A toy car's motor stands in a round tower made of two half shells. This part closes the top and keeps the halves together. Heights are from the step where the tower narrows to its neck; x runs along the split.

- Tower below the step: 13.4 mm across.
- Neck: 11.3 mm across up to 2.8, then tapering to 10.9 at 4.5.
- Each half has one upright peg on the split line, at x = +3.9 and −3.9, from height 4.5 to 7.3. The pegs have crush corners for a 1.7 mm hole.
- Two 0.8 mm leads come up at x = ±1.2. Flat contacts, 4.2 mm wide with a 3.1 mm bent foot, are already soldered on and must pass through.
- A child fits it by hand, without tools or glue.
- Indoor use, splashes of brine. 100,000 a year.

Two things hold the halves: a ring round the neck and a socket on each peg. The bore is 11.4 mm, 0.05 a side over the neck, so the shells can't spread. The pegs' crush corners give the grip.

It is moulded in ABS with 1.2 mm walls, which makes it 13.8 mm across, just proud of the tower. Two 3.9 mm bosses hang from the roof and carry 1.7 mm sockets from height 4.6 to 7.5. The roof's underside lies at 8.5, which leaves 1 mm over the sockets, and the top is at 9.7.

The bosses leave 3.9 mm between them, so the slot for the leads is 3.7 mm wide. It runs across the split and is 5.6 mm long, so a 4.2 mm contact goes through with its foot tilted after it. The mouth has a lead-in for a child's hand. Everything opens along the axis, so the mould needs no slides.

The model, in FreeCAD:

```python
"""Tower cap."""

from math import radians, tan

import FreeCAD as App
import Part
from FreeCAD import Vector

WALL = 1.2
FINE_DRAFT = 0.6  # degrees, on the outside of the bosses
LEAD_IN = 0.3
PEG_L = 2.8
SEAT_L = PEG_L + 0.1
NECK_D = 11.4
TOWER_CAP_D = 13.8
SEAM_H, TOP_H = 45.3, 55
MOTOR_H = 32
MOTOR_ROOM = 16.6
UP, DOWN = Vector(0, 0, 1), Vector(0, 0, -1)


def turned(origin, profile):
    """Revolves (radius, height) corners about the vertical through origin."""
    points = [origin + Vector(r, 0, h) for r, h in profile]
    section = Part.Face(Part.makePolygon(points + points[:1]))
    return section.revolve(origin, UP, 360)


def post(origin, d, length, slope=0):
    """A round post that hangs down from origin."""
    return Part.makeCone(d / 2, d / 2 - length * tan(radians(slope)), length, origin, DOWN)


def socket(origin, d, depth=SEAT_L):
    return turned(origin, [(0, 0), (d / 2 + LEAD_IN * 0.7, 0), (d / 2, LEAD_IN), (d / 2, depth), (0, depth)])


MOTOR_ROOF = MOTOR_H + MOTOR_ROOM
NECK_H = MOTOR_ROOF + 1.3
CAP_PEG = 1.7
CAP_PEG_X = 3.9

high, outer, bore = TOP_H - SEAM_H, TOWER_CAP_D / 2, NECK_D / 2
cap = turned(Vector(0, 0, 0), [
    (bore + 0.25, 0), (outer - 0.25, 0), (outer, 0.3), (outer - 0.15, high - 1.1), (outer - 1.2, high), (0, high),
    (0, high - WALL), (bore - 0.12, high - WALL), (bore, SEAT_L), (bore, LEAD_IN)])

for side in (1, -1):  # a socket for each shell's peg
    cap = cap.fuse(post(Vector(side * CAP_PEG_X, 0, high - WALL), 3.9, TOP_H - WALL - NECK_H, FINE_DRAFT))
    cap = cap.removeSplitter()
    cap = cap.cut(socket(Vector(side * CAP_PEG_X, 0, NECK_H - SEAM_H), CAP_PEG))

# the leads pass with their contacts on
slot_r = 3.7 / 2
slot_y = 5.6 / 2 - slot_r
a, b = Vector(slot_r, -slot_y, high), Vector(slot_r, slot_y, high)
c, d = Vector(-slot_r, slot_y, high), Vector(-slot_r, -slot_y, high)
slot = Part.Wire([
    Part.LineSegment(a, b).toShape(),
    Part.Arc(b, Vector(0, slot_y + slot_r, high), c).toShape(),
    Part.LineSegment(c, d).toShape(),
    Part.Arc(d, Vector(0, -slot_y - slot_r, high), a).toShape(),
])
cap = cap.cut(Part.Face(slot).extrude(DOWN * WALL))

result = cap.removeSplitter()
Part.show(result)
```
